Two hair-thin leads from a temperature sensor leave a cryopump's vacuum vessel through this port. It is the fixed half of the passage; a removable flange with the electrical socket closes it.

Datum is the centre of its hole in the vessel's end plate, on the lower, vacuum face. The plate is 304, 12 mm thick. The hole is 21.2 mm across, with a 1.5 mm wide weld lip round it on the vacuum face. The wall of the pump's neck stands 27 mm from the hole's axis.

The removable flange is 45 mm across and 7 mm thick. It has a spigot 18.8 mm across and 3 mm long, with a 19 × 2 mm O-ring round it. Four M4 × 12 screws pass through it on a 35 mm circle, at 45° to the line towards the pump axis.

Pressure inside is 1 × 10⁻⁸ mbar, with bakes at up to 70 °C. Make 400 a year; only two people here may do leak-tight welding.

One leak-tight weld is unavoidable, where the port meets the plate. Turning tube and flange together from 304 bar avoids a second.

The lower 12 mm is 21 mm across and passes through the plate, so its end is flush with the weld lip. Above it a 22 mm shoulder rests on the plate and sets the height.

The flange is 45 mm across, which leaves 4.5 mm to the neck, and 7 mm thick. The screws reach 5 mm into it. Their threads can go right through, which is easy to tap, because they lie outside both the O-ring and the tube and open only to air.

A recess 24.4 mm across and 1.5 mm deep squeezes the 2 mm cord by 25%, with the other flange's spigot as its inner wall. The 19 mm bore ends 3.5 mm down, so the 3 mm spigot cannot bottom before the faces meet. The leads pass through a 15 mm bore.

CAD program (OpenSCAD, mm):

```openscad
// Sensor port. Seen from above, the line towards the pump axis lies 157.5 degrees anticlockwise from x.

$fn = 96;

EDGE = 0.5;
GLAND_H = 1.5;
GLAND_W = 2.7;
PLATE_T = 12;
STUB_STEP = 1;  // on the diameter; the port stands on this shoulder
SENSOR_D = 45;
SENSOR_T = 7;
SENSOR_TUBE = 22;
SENSOR_BORE = 15;
SENSOR_PCD = 35;
SENSOR_PORT_H = 24;
SENSOR_SPIGOT_D = 19;
SENSOR_SPIGOT = 3;

eps = 0.01;

module body() {
    flange_z = SENSOR_PORT_H - SENSOR_T;
    spigot_z = SENSOR_PORT_H - SENSOR_SPIGOT - EDGE;
    gland_z = SENSOR_PORT_H - GLAND_H;
    gland_r = SENSOR_SPIGOT_D / 2 + GLAND_W;

    rotate_extrude()
        polygon([
            // outside, going up
            [SENSOR_BORE / 2, 0],
            [(SENSOR_TUBE - STUB_STEP) / 2, 0],
            [(SENSOR_TUBE - STUB_STEP) / 2, PLATE_T],
            [SENSOR_TUBE / 2, PLATE_T],
            [SENSOR_TUBE / 2, flange_z],
            [SENSOR_D / 2 - EDGE, flange_z],
            [SENSOR_D / 2, flange_z + EDGE],
            [SENSOR_D / 2, SENSOR_PORT_H],
            // bores, going down
            [gland_r, SENSOR_PORT_H],
            [gland_r, gland_z],
            [SENSOR_SPIGOT_D / 2, gland_z],
            [SENSOR_SPIGOT_D / 2, spigot_z],
            [SENSOR_BORE / 2, spigot_z]
        ]);
}

module sensor_bolts(d) {
    for (k = [0:3])
        rotate([0, 0, 22.5 + 360 * k / 4])
            translate([SENSOR_PCD / 2, 0, -eps])
                cylinder(d = d, h = SENSOR_PORT_H + 2 * eps);
}

difference() {
    body();
    sensor_bolts(4);
}
```
